A 60 mm square fan with a 57 mm bore cools the computer in a dusty rover, blowing down. A filter cloth under the cover's grille lies 2.7 mm above the fan. This part must lead air from the cloth into the fan's bore, and keep out the warm air that leaves the body round it, through the edges of the same grille. The cover has a 73 x 74 mm window at this height, centred on the fan, and it is lifted off for service. Four screw heads, 5.7 mm across, stand on the fan 25 mm from its centre lines. Five are needed a year.

Without a seal here the fan would draw its own warm exhaust back in across the 2.7 mm gap. A ring of soft closed-cell foam, bonded to the fan, shuts the gap each time the cover goes on and needs no fastening to the cover.

It is 3.5 mm thick when free, so the cloth squeezes it by 0.8 mm, or 23%. The 57 mm bore matches the fan and takes nothing from its inlet.

The screw heads limit the outside: their inner edges are 35.4 − 2.85 = 32.5 mm from the centre, so a 64 mm ring passes them by 0.5 mm. It also leaves 4.5 to 5 mm inside the window for the outgoing air. The ring is cut from sheet by laser.

CAD program (build123d, mm):

```python
"""Fan collar."""

from build123d import *

FAN_COLLAR = (64, 57, 3.5)  # outside, bore and free thickness: filtered air comes in within it, and warm air leaves round it


def level(z, up=1):
    """A plane at height z that looks up or down."""
    return Plane((0, 0, z), (up, 0, 0), (0, 0, up))


def holes(face, points, diameter, depth):
    """Holes into the piece being built, from a plane on its surface."""
    with Locations(*[face.location * Pos(*p) for p in points]):
        Cylinder(diameter / 2, depth, align=HANGING, mode=Mode.SUBTRACT)


STANDING, HANGING = (Align.CENTER, Align.CENTER, Align.MIN), (Align.CENTER, Align.CENTER, Align.MAX)
MIDDLE = [(0, 0)]


def tube(outside, bore, length):
    with BuildPart() as piece:
        Cylinder(outside / 2, length, align=STANDING)
        holes(level(length), MIDDLE, bore, length)
    return piece.part


result = tube(*FAN_COLLAR)
```
